Two of these fix a slide holder to the moving bar of a microscope stage. Users take the holder off by hand when they study larger specimens; a service engineer may want to tighten it further with whatever is in his pocket.

- The bar is aluminium, 8 mm thick, with an M4 thread right through. Nothing may come out underneath, where a fixed pin passes 0.2 mm below the bar.
- The holder is 9.5 mm thick. At each screw it has a floor 4.5 mm thick with a 4.5 mm hole and a flat seat 13 mm across. From there it opens at 45 degrees to 22 mm at the top.
- The head may stand up to 3 mm above the holder.
- A hand of 20 N on the holder's overhanging edge pulls on the two screws with 36 N together.
- It is handled often and wiped clean.
- 4,000 a year.

Fingers must reach the head inside its dish, so the head is 10.2 mm across and 6 mm high. That leaves 1.4 mm round it on the seat, and it stands 1 mm above the holder. A fine serration of 34 teeth gives the grip. A slot 2 mm wide and 1.5 mm deep across the top takes a coin.

Below the head it is 11 mm long. Less the 4.5 mm floor, 6.5 mm enters the bar and the end stays 1.5 mm short of the underside. The tip is chamfered so that it finds the thread.

Finger torque of about 0.3 N m gives roughly 0.3/(0.2 x 0.004) = 375 N of clamping, far above the 36 N pull.

It is turned from free-cutting steel, which takes a clean thread and serration, and nickel-plated against sweat.

The part in FreeCAD (millimetres):

```python
"""Thumbscrew."""

import FreeCAD as App
import Part
from FreeCAD import Vector
from math import acos, cos, pi, radians, sin, tan

EDGE = 0.3
PRESSURE_ANGLE = 20
BACKLASH = 0.04
THUMB_D, THUMB_H, THUMB_RIBS, COIN_SLOT = 10.2, 6, 34, (2, 1.5)
THUMB_M = 4
THUMB_L = 11
KNURL_MODULE = 0.3  # the straight knurl of the screw heads is hobbed as a fine serration


def turned(profile):
    """A solid of revolution about z, from (diameter, z)."""
    points = [Vector(d / 2, 0, z) for d, z in profile]
    face = Part.Face(Part.makePolygon(points + points[:1]))
    return face.revolve(Vector(0, 0, 0), Vector(0, 0, 1), 360)


def toothed(teeth, module):
    """The section of an involute pinion or serration."""
    r = module * teeth / 2
    base, root, tip = r * cos(radians(PRESSURE_ANGLE)), r - 1.25 * module, r + module

    def involute(radius):
        a = acos(min(base / radius, 1))
        return tan(a) - a

    def polar(radius, angle):
        return Vector(radius * cos(angle), radius * sin(angle), 0)

    def flank(radius, side, n):
        half = (pi * module / 2 - BACKLASH) / (2 * r) + involute(r) - involute(radius)
        return polar(radius, 2 * pi * n / teeth + side * half)

    middle = r + module / 5
    edges = []
    for n in range(teeth):
        edges += [
            Part.LineSegment(flank(root, -1, n), flank(base, -1, n)).toShape(),
            Part.Arc(flank(base, -1, n), flank(middle, -1, n), flank(tip, -1, n)).toShape(),
            Part.Arc(flank(tip, -1, n), polar(tip, 2 * pi * n / teeth), flank(tip, 1, n)).toShape(),
            Part.Arc(flank(tip, 1, n), flank(middle, 1, n), flank(base, 1, n)).toShape(),
            Part.LineSegment(flank(base, 1, n), flank(root, 1, n)).toShape(),
            Part.Arc(
                flank(root, 1, n),
                polar(root, 2 * pi * (n + 0.5) / teeth),
                flank(root, -1, (n + 1) % teeth),
            ).toShape(),
        ]
    return Part.Face(Part.Wire(edges))


def knurled_head(d, length, ribs):
    blank = Part.makeCylinder(d / 2, length)
    rims = [e for e in blank.Edges if isinstance(e.Curve, Part.Circle)]
    serration = toothed(ribs, KNURL_MODULE).extrude(Vector(0, 0, length))
    return blank.makeChamfer(EDGE, rims).common(serration)


THUMB_PROFILE = [(THUMB_M - 1, -THUMB_L), (THUMB_M, 0.5 - THUMB_L), (THUMB_M, 0)]

coin_slot = Part.makeBox(
    2 * THUMB_D, *COIN_SLOT, Vector(-THUMB_D, -COIN_SLOT[0] / 2, THUMB_H - COIN_SLOT[1])
)

result = (
    knurled_head(THUMB_D, THUMB_H, THUMB_RIBS)
    .fuse(turned([(0, -THUMB_L), *THUMB_PROFILE, (0, 0)]))
    .cut(coin_slot)
    .removeSplitter()
)
Part.show(result)
```
